The overhead beam of our photo studio has two hand openings in its top, through which fitters join the lamp cables. They need a cover that keeps dust out and fingers away from the connectors.

Take the middle of the beam's top face as datum, x along the beam:

- openings 160 × 90 mm, centred at x ±540
- weld seams along the top at y ±98, to be left clear
- top sheet 2 mm steel, reaching at least x ±850; you may place holes in it

The top slopes at 10.5° and is 2.4 m above the floor, so nobody stands on it or leans on it. It comes off only for installation and repair, by someone on a ladder. 40 a year.

Nothing loads this cover, so 1 mm steel sheet is enough. It is a flat laser-cut blank, powder coated, with no folds.

One lid covers both openings. Two small ones, held at their corners, would need eight screws and give the fitter two loose pieces on a ladder; this one needs six. At 1,280 × 190 mm it reaches 20 mm past each opening lengthwise and stops 3 mm short of the weld seams, so it lies flat.

The 4.5 mm holes are for 4.2 mm tapping screws, which hold directly in the beam's 2 mm top. They sit at x 0 and ±550, y ±85: one pair beside each opening, and one in the middle to keep the long sheet down. Corners are rounded to 4 mm for the fitter's hands.

CAD program (FreeCAD, mm):

```python
"""Beam lid."""

import FreeCAD as App
import Part
from FreeCAD import Vector

Z = Vector(0, 0, 1)
SIDES = (1, -1)  # right, left
CLEAR = {2.5: 2.9, 3: 3.4, 4: 4.5, 5: 5.5, 6: 6.6, 8: 9, 10: 11, 12: 13.5}  # ISO 273 medium
LID = (1280, 190, 1)
LID_SCREWS = (550, 85)


def spots(points, z=0):
    return [Vector(x, y, z) for x, y in points]


def holes(places, d, depth, start=-1):
    """Holes along the screws at those places, from start to depth under their heads."""
    return [Part.makeCylinder(d / 2, depth - start, p - Z * depth) for p in places]


LID_HOLES = [(k * LID_SCREWS[0], s * LID_SCREWS[1]) for k in (-1, 0, 1) for s in SIDES]


def flat(shape, t, *drilled):
    """A plate on z = 0 with through holes, given as (points, diameter)."""
    plate = shape.extrude(Z * t)
    for points, d in drilled:
        plate = plate.cut(holes(spots(points, t), d, t + 1))
    return plate


def rectangle(w, h, radius=2):
    x, y = w / 2 - radius, h / 2 - radius
    centres = [(x, y), (-x, y), (-x, -y), (x, -y)]
    arcs = [
        Part.makeCircle(radius, c, Z, 90 * i, 90 * (i + 1))
        for i, c in enumerate(spots(centres))
    ]
    edges = []
    for i, arc in enumerate(arcs):
        edges.append(Part.makeLine(arcs[i - 1].Vertexes[-1].Point, arc.Vertexes[0].Point))
        edges.append(arc)
    return Part.Face(Part.Wire(edges))


def make_beam_lid():
    return flat(rectangle(*LID[:2], 4), LID[2], (LID_HOLES, CLEAR[4]))


result = make_beam_lid()
Part.show(result)
```
